- One of two posts that carry a generator set's weight from its skid up to a lifting beam under a single crane hook.
- It stands between a 20 mm sole plate and a 15 mm head plate, whose facing sides are 1,253 mm apart. Both are steel, without holes where it stands.
- Datum: the post's axis. The head plate hangs on two M16 bolts 43 mm toward the set's middle, 30 mm to each side; their heads, 24 mm across flats, sit under the plate and need a socket. The sole is held by two M16 bolts 43 mm toward the outside.
- Room along the set: 150 mm, between two door latches.
- Load with a full tank: 37 kN on the hook, 18.5 kN on each post. With an empty tank the set hangs about 4° off level, which adds 1 kN along the set, 1.44 m above the sole.
- Damp air behind the canopy's wall.
- 600 a year.

The pull enters 43 mm to one side of the post's axis and leaves 43 mm to the other, so the post bends as well as stretches. A closed section suits that: 100 x 40 x 5 mm hollow section in S355, sawn square to 1,253 mm and welded to its plates.

- Stretch: 18.5 kN / 1,236 mm² = 15 MPa.
- Bending across the set: 18.5 kN x 43 mm on about 15 cm³ = 53 MPa.
- Bending along the set, tank empty: 1 kN x 1.44 m on about 27 cm³ = 53 MPa.

Even added together these stay far below 355 MPa, which leaves room for the moment that the beam passes on.

The 100 mm side lies along the set, where the lever is long. The 40 mm side keeps the post 9 mm clear of the M16 heads, so a socket still fits.

A 6 mm hole in one wall, 30 mm above the foot, lets hot air out while the ends are welded shut and the coating is baked.

The model, in FreeCAD:

```python
"""Arch upright."""

import FreeCAD as App
import Part
from FreeCAD import Vector

WALL_H = 1300
SHEET = 2
LIFT_PLATE_T = 10
UPRIGHT_W = 100
UPRIGHT_D = 40
UPRIGHT_T = 5
ARCH_PLATE_T = 15
ARCH_SOLE_T = 20
WELD_VENT_D = 6
WELD_VENT_Z = 30
UPRIGHT_L = WALL_H - LIFT_PLATE_T - ARCH_PLATE_T - ARCH_SOLE_T - SHEET


def rounded_bar(w, d, length, r):
    """A bar along Z, centred on the axis, with its long edges rounded."""
    bar = Part.makeBox(w, d, length, Vector(-w / 2, -d / 2, 0))
    long_edges = [e for e in bar.Edges if abs(e.BoundBox.ZLength - length) < 0.01]
    return bar.makeFillet(r, long_edges)


outer = rounded_bar(UPRIGHT_W, UPRIGHT_D, UPRIGHT_L, 2 * UPRIGHT_T)
inner = rounded_bar(UPRIGHT_W - 2 * UPRIGHT_T, UPRIGHT_D - 2 * UPRIGHT_T, UPRIGHT_L, UPRIGHT_T)
vent = Part.makeCylinder(WELD_VENT_D / 2, UPRIGHT_D, Vector(0, 0, WELD_VENT_Z), Vector(0, 1, 0))

result = outer.cut(inner).cut(vent)
Part.show(result)
```
